This tube carries the front left motor of a spraying drone; we need 1,000 a year.

Measure x outward from the hinge face, with z up in the hinge's own frame. The inner end sits in a socket bored 35.1 mm, from a shoulder at x = 6 to x = 56. Two 6 mm sleeves cross the socket along z at x = 14 and 46. The outer end is clamped in a 35 mm seat from x = 375 to 426. There 5.9 mm pegs enter from both sides at x = 402. Their line is turned 7° from z, clockwise seen from the hinge, and this sets the motor's lean.

A bundle of leads and a hose, 30 mm across, runs inside. The rotor lifts up to 220 N at x = 463. The tube is exposed to spray, and to knocks when folded.

Socket and clamp set 35 mm outside, and the bundle needs 30 mm inside, so the wall may be up to 2.5 mm. I take 1.5 mm in 7075-T6, which leaves a 32 mm bore.

The worst section is at the outer sleeve holes, x = 46. There 220 N x 417 mm = 92 N m acts on a modulus of 970 mm³, net of the holes: 95 MPa, against a yield of about 500 MPa. The motor rises about 3 mm at full thrust.

The piece is sawn from drawn tube, 419 mm long, from the shoulder at x = 6 to x = 425. It weighs about 185 g. A jig drills two 6.2 mm holes through both walls for the sleeves and one 6 mm hole for the pegs. The jig sets the 7° between them, because nothing else levels the motor. Anodising protects it from the spray.

The part in build123d (millimetres):

```python
"""Front left arm tube."""

import functools
import math
from build123d import *

DRILL_POINT = 118
ARM_LENGTH = 463
MOTOR_LEAN = 6
HINGE_LEAN = 13  # front arms fold upward and rear arms downward, so that they cross with the rear blades between them
TUBE_D, TUBE_WALL = 35, 1.5
TUBE_START, TUBE_END = 6, ARM_LENGTH - 38
TUBE_BOLTS = (14, 46)
BOLT_SLEEVE_D = 6
POD_PEG_X, PEG_D = -61, 6
UP, DOWN = (0, 0, 1), (0, 0, -1)


def sin(angle):
    return math.sin(math.radians(angle))


def cos(angle):
    return math.cos(math.radians(angle))


def tan(angle):
    return math.tan(math.radians(angle))


def shape(outline):
    """A face from corners (x, y) or (x, y, radius)."""
    area = sum(a[0] * b[1] - a[1] * b[0] for a, b in zip(outline, outline[1:] + outline[:1]))
    with BuildSketch() as sketch:
        Polygon(*(p[:2] for p in (outline if area > 0 else outline[::-1])), align=None)
        for p in outline:
            if len(p) > 2:
                fillet(sketch.vertices().sort_by_distance((*p[:2], 0))[0], p[2])
    return sketch.sketch.face()


def spun(profile, at=(0, 0, 0), along=UP, mode=Mode.ADD):
    """Revolves a profile of corners (r, z) about an axis."""
    revolve(Plane(at, z_dir=along).location * (Plane.XZ * shape(profile)), Axis(at, along), mode=mode)


@functools.cache
def turned(*profile):
    with BuildPart() as body:
        spun(list(profile))
    return body.part


def oblong(x, y, *radius):
    return [(x[0], y[0], *radius), (x[1], y[0], *radius), (x[1], y[1], *radius), (x[0], y[1], *radius)]


def hole(at, along, d, depth, **more):
    return {"at": list(at), "along": list(along), "d": d, "depth": depth, **more}


def drill(holes):
    """Cuts drilled, reamed and tapped holes; the depth is that of the full diameter."""
    cuts = []
    for h in holes:
        r, depth = h.get("ream", h["d"]) / 2, h["depth"]
        mouth = [(h["tap"] / 2, 0), (h["tap"] / 2, h["tap_depth"]), (r, h["tap_depth"])] if "tap" in h else [(r, 0)]
        cuts.append(Plane(tuple(h["at"]), z_dir=tuple(h["along"])).location * turned((0, 0), *mouth, (r, depth), (0, depth + r / tan(DRILL_POINT / 2))))
    if cuts:
        add(cuts, mode=Mode.SUBTRACT)


def cross_hole(at, along, d, across):
    """Right through a tube or boss whose middle is at that place."""
    return hole(Vector(at) - Vector(along) * (across / 2), along, d, across + 1)


def tube(along, d, wall, start, end, holes=()):
    with BuildPart() as piece:
        spun(oblong((d / 2 - wall, d / 2), (start, end)), along=along)
        drill(holes)
    return piece.part


TUBE_BOLT_HOLE = BOLT_SLEEVE_D + 0.2


def arm_tube_holes(twist):
    """The peg holes stand at the motor's lean, the bolt holes at the hinge's."""
    return [*(cross_hole((x, 0, 0), DOWN, TUBE_BOLT_HOLE, TUBE_D) for x in TUBE_BOLTS), cross_hole((ARM_LENGTH + POD_PEG_X, 0, 0), (0, sin(twist), -cos(twist)), PEG_D, TUBE_D)]


FRONT_TWIST = HINGE_LEAN - MOTOR_LEAN
twist = FRONT_TWIST

result = tube((1, 0, 0), TUBE_D, TUBE_WALL, TUBE_START, TUBE_END, arm_tube_holes(twist))
```
